Inside a small drone, one deck must roof the battery's tunnel and carry two circuit boards. 50,000 a year.

Coordinates in mm: x from the centre plane, y from the middle (nose negative), z from the shell ribs that support the deck at x ±13.7 to ±15.6, y -11.5, 2, 14 and 25.

- Shell: 1.1 pins at (±14.7, 2); bosses for 1.4 screws at (±7.6, -22.5) and (±15.8, 17.6).
- Battery: 26.8 wide, slides in from the tail, top at z -0.2.
- Flight board: grommets at (±12.75, -11.5) and (±12.75, 14), bore 3.1, 3.45 long, to be squeezed 0.35.
- Video board: underside z 5.9, 0.8 thick, 2.6 holes at (±6.9, -18.5).
- Both boards: thread-forming screws 1.4 x 3.5, heads 4.6 across.
- Camera: 10 wide, back at y -24.2, top at z 0; a knock must not dislodge it.
- Leads up to 7.7 wide, already fitted, rise at y -21 to -25.5.

A finger presses plugs with 20 N.

The deck is a 1.2 mm plate in PC-ABS, moulded so that every post stands in the line of draw. It runs from y -28 to 32.6, and small ears reach out to the pins and rear screws.

The leads are already in place, so the front is an open fork that slides round them from behind. Its slot is 7.8 mm wide and opens to 9.4 mm at the back. Under the fork, two prongs hang 4 mm down close behind the camera's edges. The fork itself is relieved by 0.15 mm over the camera, so it holds the camera at a knock without pressing on it.

Four 3.1 mm posts carry the grommets. They stand 3.1 mm high, which gives the 0.35 mm squeeze under the screw heads. They lie only 0.9 mm inboard of the shell's ribs, so a finger's 20 N goes almost straight down. Two taller posts end in 2.5 mm spigots that locate the video board.

The rear lower edge has a 0.6 mm chamfer to lead the battery in.

CAD program (FreeCAD, mm):

```python
"""Tray. Roofs the battery bay from end to end. Its front is an open fork round the leads, whose prongs keep the camera in its cradle at a knock.
z = 34 here is the brief's z 0, the top of the shell's ribs; x and y are the brief's."""

import math
import FreeCAD as App
import Part
from FreeCAD import Vector

WALL, DRAFT, PLAY = 1.2, 1, 0.2
LEAD = 0.3  # lead-in chamfer of bores and pins
NOSE_Y = -33
PILOT = 1.12
CLEAR = 1.6
BOSS_D = 3.1
TRAY_SCREWS, TRAY_PIN, PIN_D = [(7.6, -22.5), (15.8, 17.6)], (14.7, 2), 1.1
BULKHEAD_Y = (-20.9, -19.3)
CRADLE_X = 5.2
PACK_X = 13.4
TRAY_Z, TRAY_THICK, TRAY_END, FORK_X = 34, WALL, 32.6, 3.9
BAY_LEAD = 0.6  # chamfer under the tray's rear end
BOARD_THICK = 0.8
BOARD_PITCH = 25.5
BOARD_MIDDLE = 1.25
BOARD_HOLES = [(i * BOARD_PITCH / 2, BOARD_MIDDLE + j * BOARD_PITCH / 2) for j in (-1, 1) for i in (-1, 1)]
POST_D = 3.1
POST_TOP = 38.3
VIDEO_Z = 39.9
VIDEO_SCREW = (6.9, -18.5)
VIDEO_HOLE = 2.6
CAMERA_W = 10
CAMERA_Y = (-34.6, -24.2)
FORK_PLAY = 0.15  # between the camera and the tray's fork over it


def both_sides(half):
    return half + [(-x, y, r) for x, y, r in half[::-1]]


def pair(*solids):
    return [*solids, *(s.mirror(Vector(0, 0, 0), Vector(1, 0, 0)) for s in solids)]


def ring(corners, height):
    """A closed outline with rounded corners, at a height."""
    arcs = []
    for before, (x, y, r), after in zip(corners[-1:] + corners, corners, corners[1:] + corners):
        corner = Vector(x, y, height)
        a = Vector(before[0] - x, before[1] - y, 0).normalize()
        b = Vector(after[0] - x, after[1] - y, 0).normalize()
        half = a.getAngle(b) / 2
        middle = (a + b).normalize()
        arcs.append((corner + a * (r / math.tan(half)), corner + middle * (r / math.sin(half) - r), corner + b * (r / math.tan(half))))
    edges = []
    for arc, following in zip(arcs, arcs[1:] + arcs):
        edges += [Part.Arc(*arc).toShape(), Part.makeLine(arc[2], following[0])]
    return Part.Wire(edges)


def prism(corners, z0, z1):
    return Part.Face(ring(corners, z0)).extrude(Vector(0, 0, z1 - z0))


def wedge(points, way):
    """A flat polygon, drawn out along a vector."""
    points = [Vector(*p) for p in points]
    return Part.Face(Part.makePolygon(points + points[:1])).extrude(way)


def post(x, y, z0, z1, d, taper=DRAFT):
    """A round boss or core pin, d across at z0, that narrows toward z1."""
    base, length = Vector(x, y, z0), z1 - z0
    if not taper:
        return Part.makeCylinder(d / 2, length, base)
    return Part.makeCone(d / 2, d / 2 - length * math.tan(math.radians(taper)), length, base)


def slab(x0, x1, y0, y1, z0, z1, taper=DRAFT):
    """A rib or pocket, to size at z0, that narrows toward z1."""
    lean = abs(z1 - z0) * math.tan(math.radians(taper))
    ends = []
    for g, z in ((0, z0), (lean, z1)):
        points = [Vector(x0 + g, y0 + g, z), Vector(x1 - g, y0 + g, z), Vector(x1 - g, y1 - g, z), Vector(x0 + g, y1 - g, z)]
        ends.append(Part.makePolygon(points + points[:1]))
    return Part.makeLoft(ends, True, True)


def pin(x, y, z0, z1, d, taper=DRAFT):
    """A post with a lead-in on its tip at z1."""
    r = d / 2 - (z1 - z0) * math.tan(math.radians(taper))
    shank = Part.makeCone(d / 2, r, z1 - LEAD - z0, Vector(x, y, z0))
    return shank.fuse(Part.makeCone(r, r - LEAD, LEAD, Vector(x, y, z1 - LEAD)))


def bore(x, y, z0, z1, d):
    """A hole down to z1, with a lead-in at its mouth at z0."""
    hole = Part.makeCylinder(d / 2, z0 - LEAD - z1, Vector(x, y, z1))
    return hole.fuse(Part.makeCone(d / 2, d / 2 + LEAD, LEAD, Vector(x, y, z0 - LEAD)))


def bay_lead_in(y):
    """Chamfers an edge of the battery bay's roof that faces the tail."""
    return wedge([(-20, y - BAY_LEAD - 1, TRAY_Z - 1), (-20, y + 1, TRAY_Z - 1), (-20, y + 1, TRAY_Z + BAY_LEAD + 1)], Vector(40, 0, 0))


back, (pin_x, pin_y) = CAMERA_Y[1], TRAY_PIN
fork = [(4.7, BULKHEAD_Y[0] + 0.8, 0.5), (4.7, back + 1.3, 0.3), (FORK_X, back + 1.3, 0.3), (FORK_X, -28, 0.5), (6.2, -28, 0.8), (6.2, -24.3, 0.5), (10.2, -24.3, 1.2), (10.6, -19, 1)]
ear = [(14.6, pin_y - 3, 1), (pin_x + 1.5, pin_y - 1.2, 1), (pin_x + 1.5, pin_y + 1.2, 1), (14.6, pin_y + 3, 1)]
plan = [*fork, (14.6, -14.6, 2), *ear, (14.6, 13.4, 2), (17.5, 16, 1), (17.5, 19.6, 1.2), (14.6, 19.6, 0.5), (14.6, 25.8, 1), (PACK_X, 27, 1), (PACK_X, TRAY_END, 2)]
top = TRAY_Z + TRAY_THICK
prong = [(back + 0.02, TRAY_Z), (back + 0.05, TRAY_Z - 3.2), (back + 0.5, TRAY_Z - 4), (back + 1.1, TRAY_Z - 4), (back + 1.2, TRAY_Z)]

tray = prism(both_sides(plan), TRAY_Z, top)
tray = tray.cut(bay_lead_in(TRAY_END))
tray = tray.cut(Part.makeBox(2 * CAMERA_W, prong[0][0] - NOSE_Y, FORK_PLAY, Vector(-CAMERA_W, NOSE_Y, TRAY_Z)))
tray = tray.fuse(pair(wedge([(0, y, z) for y, z in prong], Vector(9, 0, 0)).common(slab(FORK_X + 0.05, CRADLE_X - 0.1, back - 1, back + 2, TRAY_Z, TRAY_Z - 5))))
tray = tray.fuse([pin(x, y, top, POST_TOP, POST_D) for x, y in BOARD_HOLES])
tray = tray.fuse(pair(post(*VIDEO_SCREW, top, VIDEO_Z, BOSS_D + 0.5), pin(*VIDEO_SCREW, VIDEO_Z, VIDEO_Z + BOARD_THICK - 0.1, VIDEO_HOLE - 0.1)))
tray = tray.removeSplitter()
tray = tray.cut([bore(x, y, POST_TOP, TRAY_Z, PILOT) for x, y in BOARD_HOLES] + pair(post(*VIDEO_SCREW, TRAY_Z, VIDEO_Z + 1, PILOT, 0)))
tray = tray.cut(pair(*[post(x, y, TRAY_Z, top, CLEAR, 0) for x, y in TRAY_SCREWS], post(*TRAY_PIN, TRAY_Z, top, PIN_D + PLAY, 0)))

result = tray.removeSplitter()
Part.show(result)
```
